Needed: 300 posts a year, each carrying the moving hook of a steering spring on a pallet wrapping robot.

- The post stands on a steering lever, a steel plate 9.5 mm thick with a 9 mm hole through it. The lever's top face is the datum.
- The spring's hook is 6 mm round wire. Its centre must stay 48.5 mm above the datum.
- The spring pulls horizontally with up to 690 N. The direction of pull moves round the post as the lever swings through 105°.
- The hook must neither climb off nor slide down.
- The post must be removable from the lever. Dry indoor use.

Because the pull travels round the post, a round part with a groove suits it, turned from 16 mm free-cutting bar. The groove is 7 mm wide for the 6 mm wire and 11 mm across at its floor, with a 4.5 mm collar above to keep the hook on.

At the foot the moment is 690 × 0.0485 = 33 N m. An M8 thread, 14 mm deep, takes a screw from under the lever. Around that thread the stress is about 90 MPa. A screw tightened to 17 kN keeps the 16 mm foot seated up to about 43 N m, so the post does not rock.

CAD program (FreeCAD, mm):

```python
"""Spring post."""

import FreeCAD as App
import Part
from FreeCAD import Vector

DOWN = Vector(0, 0, -1)
T10 = 9.53
PITCH = {3: 0.5, 4: 0.7, 5: 0.8, 6: 1, 8: 1.25, 10: 1.5, 12: 1.75}
HOUSING_TOP = 335
LEVER_Z = HOUSING_TOP + 3
LEVER_TOP = LEVER_Z + T10
SPRING_EYE = (-512, 50, 396)


def profile(*points):
    """Half the section of a turned piece, as (diameter, z) or (diameter, z, chamfer)."""
    spots, out = [Vector(p[0] / 2, 0, p[1]) for p in points], []
    for k, (p, spot) in enumerate(zip(points, spots)):
        if len(p) > 2:
            for n in (k - 1, k + 1):
                out.append(spot + (spots[n % len(spots)] - spot).normalize() * p[2])
        else:
            out.append(spot)
    return Part.Face(Part.makePolygon(out + [out[0]]))


def tapped(body, d, points, way, depth):
    """Blind threads whose mouths face that way, drilled three pitches deeper."""
    core = round(d - PITCH[d] + 0.01, 1)
    for p in points:
        body = body.cut(Part.makeCylinder(d / 2, depth, Vector(*p), way * -1))
        body = body.cut(Part.makeCylinder(core / 2, depth + 3 * PITCH[d], Vector(*p), way * -1))
    return body


neck = SPRING_EYE[2] - LEVER_TOP
section = profile((0, 0), (16, 0, 0.5), (16, neck - 3.5), (11, neck - 3.5), (11, neck + 3.5), (16, neck + 3.5), (16, neck + 8, 1), (0, neck + 8))
post = section.revolve(Vector(0, 0, 0), Vector(0, 0, 1), 360)
post = tapped(post, 8, [(0, 0, 0)], DOWN, 14)

result = post
Part.show(result)
```
